Inside a gripper's return spring, a rod slides in a greased brass sleeve so that the spring can't buckle; this is the rod, 1,500 a year. Its head rocks up to 22° in a 5 mm spherical socket, whose centre is the datum. The sleeve's head centre lies 21.4 mm away with the gripper open, 17.1 mm closed and 30 mm while it is being assembled. The sleeve's mouth is 15.5 mm from that far centre, and its 2 mm bore ends 0.5 mm from it. The spring, 5.2 mm outside and 3.7 mm inside, pushes with up to 22.5 N and needs a seat 0.5 mm behind the datum, away from the sleeve.

The rod must stay in the sleeve when the centres are 30 mm apart, yet not touch bottom at 17.1 mm. A length of 16 mm from the datum does both: 1.5 mm is engaged during assembly, and 0.6 mm is free at the tip when closed.

At 1.88 mm it has 0.12 mm of play in the bore, enough for air to escape as it plunges. The tip is chamfered to find the bore.

The head is a 4.92 mm dome with a flat shoulder for the spring. A 3.5 mm collar next to it centres the last coils. It ends 1 mm from the datum, which leaves 0.6 mm to the sleeve's mouth when closed.

Stainless 303 makes the thin stem stiff, resists rust and turns freely. The stem is eight diameters long and would bend away from the tool, so it is finished in short lengths from its tip, each backed by the full bar. The dome follows in a second chucking.

CAD program (FreeCAD, mm):

```python
"""Guide rod."""

import math

import FreeCAD as App
import Part
from FreeCAD import Vector

DOME_D = 4.92
DOME_BASE = 0.5  # the shoulder that seats the spring lies this far from the centre, toward the crown
STEM_D = 3.5
COLLAR_L = 1
ROD_L = 16
ROD_D = 1.88  # thinly greased; the play lets the air out of the sleeve
GUIDE_CHAMFER = 0.25


def guide_profile(length):
    """Half section of a domed head, crown down, and of the stem that centres the spring."""
    r = DOME_D / 2
    rim_angle = -math.asin(DOME_BASE / r)
    mid_angle = (rim_angle - math.pi / 2) / 2
    crown = Vector(0, 0, -r)
    middle = Vector(r * math.cos(mid_angle), 0, r * math.sin(mid_angle))
    rim = Vector(r * math.cos(rim_angle), 0, -DOME_BASE)
    dome = Part.Arc(crown, middle, rim).toShape()
    outline = Part.makePolygon([
        rim,
        Vector(STEM_D / 2, 0, -DOME_BASE),
        Vector(STEM_D / 2, 0, length - GUIDE_CHAMFER),
        Vector(STEM_D / 2 - GUIDE_CHAMFER, 0, length),
        Vector(0, 0, length),
        crown,
    ])
    return Part.Face(Part.Wire([dome] + outline.Edges))


rod = guide_profile(COLLAR_L).revolve(Vector(0, 0, 0), Vector(0, 0, 1), 360)
rod = rod.fuse(Part.makeCylinder(ROD_D / 2, ROD_L)).removeSplitter()
tip_edges = [e for e in rod.Edges if e.CenterOfMass.z > ROD_L - 0.01]
rod = rod.makeChamfer(GUIDE_CHAMFER, tip_edges)

result = rod
Part.show(result)
```
